In a prosthetic elbow a rocker works the lock through two stiff wires. Each wire's end needs a joint that turns in the rocker as it rocks by 9°. Distances are from the rocker's back face and the joint's own axis.

- Rocker: steel, 3.0 mm thick at one joint and 2.7 mm at the other, with 5 mm holes. In front, an M3 screw with a 7 mm washer keeps the joint in.
- The wire runs 4.5 mm behind the rocker, square to the joint's axis.
- It ends in a brass adjuster, 3.6 mm in body with a 5 mm collar. The collar carries the wire's force. The adjuster must turn for setting and then be kept from turning.
- Force: up to 250 N, push or pull.
- A frame block comes within 3.3 mm of the axis.
- At the 3.0 mm end a lever's fork, 1.5 mm thick, lies on the rocker's back and straddles the joint with a 6.2 mm slot.
- It runs unlubricated; 600 a year.

Phosphor bronze runs dry against the steel rocker, so the swivel is its own bearing. It is turned from bar.

The neck is 4.94 mm across and 3.2 mm long. The washer clamps on its end and not on the rocker, so the joint stays free at both thicknesses. Under the shoulder the barrel is 6 mm, which clears the frame block by 0.3 mm and the lever's fork by 0.1 mm a side. It stays round for 1.6 mm, past the fork, before the flats begin.

A cross hole of 3.65 mm takes the adjuster. Two flats, 5 mm apart, give its collar a square face to push or pull on. An M3 thread runs right through the swivel: the retaining screw enters from the front, and a set screw from behind bears on the adjuster. That screw only stops turning and carries no wire force.

The wire pulls 4.4 mm from the shoulder, so 250 N bends the bored neck with 1.1 N m, about 108 MPa.

The model, in CadQuery:

```python
"""Wire swivel. Its shoulder is z = 0, 0.1 mm behind the rocker's back face, and +z points to the front. Turns in the rocker. The adjuster's collar bears on one flat, and a set screw from behind keeps the adjuster from turning."""

import cadquery as cq

ROCKER_T = 3
SLEEVE_PLAY = 0.06
END_PLAY = 0.1
SWIVEL_D, SWIVEL_L, SWIVEL_NECK, SWIVEL_FLATS, SWIVEL_FLAT_L, SWIVEL_WIRE = 6, 10, 5, 5, 8.4, 4.4
TRIM_D = 3.6
TRIM_PLAY = 0.05
SLEEVE_L = ROCKER_T + 2 * END_PLAY


def spun(outline):
    """A turned body about z from its half section of (radius, z) points."""
    return cq.Workplane("XZ").polyline(outline).close().revolve(360, (0, 0, 0), (0, 1, 0))


def swivel_section():
    neck, barrel = (SWIVEL_NECK - SLEEVE_PLAY) / 2, SWIVEL_D / 2
    return [(1.5, -SWIVEL_L), (barrel - 0.3, -SWIVEL_L), (barrel, 0.3 - SWIVEL_L), (barrel, 0), (neck, 0), (neck, SLEEVE_L - 0.3), (neck - 0.3, SLEEVE_L), (1.5, SLEEVE_L)]


SWIVEL_BORE = (
    cq.Workplane("XZ", origin=(0, 0, -SWIVEL_WIRE))
    .circle((TRIM_D + TRIM_PLAY) / 2)
    .extrude(SWIVEL_D, both=True)
)

flats = (
    cq.Workplane("XY", origin=(0, 0, SWIVEL_FLAT_L - SWIVEL_L))
    .rarray(1, SWIVEL_FLATS + 2, 1, 2)
    .rect(SWIVEL_D, 2)
    .extrude(-SWIVEL_L)
)

swivel = spun(swivel_section()).cut(SWIVEL_BORE).cut(flats)

result = swivel
```
